To snap a sip lid on to a paper cup, a lift pushes the lidded cup up against this fixed pad with up to 100 N, and the pad must press only on the lid's outer bead, 95 mm across, never on its raised middle. It hangs under a flat steel plate 2 mm thick and 104 × 120 mm, which may be pierced; measured down from the plate's underside, the cup's rim can rise to 27 mm, and a guard passes beneath at 52 when the cup travels sideways. A doubled or crooked lid mustn't crush the cup before a load cell stops the lift, and the pad meets steam and food and comes off for washing by hand; 300 a year.

Pressing on the bead alone calls for a hollow bell. Its lip is a ring from 86 to 96 mm across, which lands on the 95 mm bead and leaves the lid's middle free inside. The ring has about 1,430 mm², so 100 N is only 0.07 MPa.

The bell is 45 mm high. The guard passes 7 mm below it, and the rim can still rise 18 mm after the first touch. That stroke gives the load cell time to act when a lid sits crooked.

The wall flares from 60 mm at the top and is about 4 mm thick, so it can bulge and give, which a solid block would hardly do.

Two 4 mm holes through the wall, on opposite sides and 15 mm below the top, vent the bell. Without them its lip can seal on the bead, and when the lift drops, a suction of only 5 kPa over the 86 mm mouth pulls the lid up with 29 N. They are punched after moulding.

Three nibs on top, 5 mm thick with 6.4 mm barbs, button through holes in the 2 mm plate and pull out by hand.

Food-grade silicone stands steam and washing. A two-part mould split at the lip makes it in one piece, and the soft nibs strip out.

CAD program (OpenSCAD, mm):

```openscad
// Press pad.

$fn = 192;
eps = 0.01;

function polar(r, angle) = [r * cos(angle), r * sin(angle)];

function ring_of(r, count, start = 0) = [for (k = [0 : count - 1]) polar(r, start + 360 * k / count)];

PLATE = 2;
PRESS_PAD = [96, 45];
VENT = 4;  // diameter
VENT_DROP = 15;  // depth below the top
PAD_TOP = 60;
PAD_WALL = 4;
PAD_LIP = 5;  // the lip bears on the lid's outer bead only
PAD_NIBS = ring_of(16, 3, 90);
NIB = 5;
NIB_BARB = 0.7;
NIB_L = 4;

d = PRESS_PAD[0];
high = PRESS_PAD[1];

// A profile of [diameter, height], revolved about z.
module turned(points) {
    rotate_extrude()
        polygon([for (p = points) [p[0] / 2, p[1]]]);
}

module pad_inside() {
    mouth = d - 2 * PAD_LIP;
    turned([
        [0, -high - eps],
        [mouth, -high - eps],
        [mouth, -high],
        [mouth - 0.5, PAD_WALL - high],
        [PAD_TOP - PAD_WALL, -PAD_WALL],
        [0, -PAD_WALL]
    ]);
}

module nib() {
    turned([
        [0, -eps],
        [NIB, -eps],
        [NIB, PLATE],
        [NIB + 2 * NIB_BARB, PLATE],
        [NIB - 1.5, PLATE + NIB_L],
        [0, PLATE + NIB_L]
    ]);
}

// a bell of food-grade silicone; it gives way to a doubled or cocked lid while the load cell stops the lift, and pulls off for washing
module cushion() {
    difference() {
        turned([[0, 0], [PAD_TOP, 0], [d - 0.5, PAD_LIP - high], [d, -high], [0, -high]]);
        pad_inside();
        // vents through both sides of the wall, so that the bell can't suck the lid up
        translate([0, 0, -VENT_DROP])
            rotate([0, 90, 0])
                cylinder(d = VENT, h = d, center = true);
    }
    for (at = PAD_NIBS)  // they button into the plate
        translate(at) nib();
}

cushion();
```
